A drone's plastic spray tank rests on two level aluminium rails, 16 mm in diameter, and must not chafe on them. Four soft seats, two on each rail and centred 76 mm either side of the middle, hold the tank's flat underside 12 mm above the rails' axes. The flat ends 84 mm from the middle, where the tank's edge starts to curve up. Full, the tank weighs 107 N. The seats go on over the rail's open end, have to stay in place under vibration, and live in spray drift and sun at -10 to 70 °C. The yearly need is 1,200.

The seats carry 107/4 = 27 N each on average, so a plain ring of rubber does the job. EPDM stands sun, water and the temperature range. I saw the rings from extruded tube, which needs no mould.

The outside is 24 mm, which sets the tank 12 mm above the rail's axis. The bore is 15.6 mm, so the ring stretches 0.4 mm over the 16 mm rail and grips it by itself; no glue or clip is needed, and a worn one can be pulled off. The wall of about 4 mm gives enough depth to cushion the tank.

At 12 mm long, the sleeve reaches from 70 to 82 mm from the middle. It therefore bears on the flat of the tank over its whole length and stops 2 mm before the curve.

The part in FreeCAD (millimetres):

```python
"""Rail sleeve."""

import FreeCAD as App
import Part
from FreeCAD import Vector

SLEEVE_D = 24
SLEEVE_BORE = 15.6
SLEEVE_L = 12
ALONG = {"X": Vector(1, 0, 0), "-X": Vector(-1, 0, 0), "Y": Vector(0, 1, 0), "-Y": Vector(0, -1, 0), "Z": Vector(0, 0, 1), "-Z": Vector(0, 0, -1)}


def rod(d, start, end, axis="Z"):
    """A cylinder between two stations along an axis."""
    direction = ALONG[axis]
    return Part.makeCylinder(d / 2, abs(end - start), direction * min(start, end), direction)


def both(width):
    return -width / 2, width / 2


def ring(outer, inner, start, end, axis="Z"):
    return rod(outer, start, end, axis).cut(rod(inner, start, end, axis))


result = ring(SLEEVE_D, SLEEVE_BORE, *both(SLEEVE_L), "X")
Part.show(result)
```
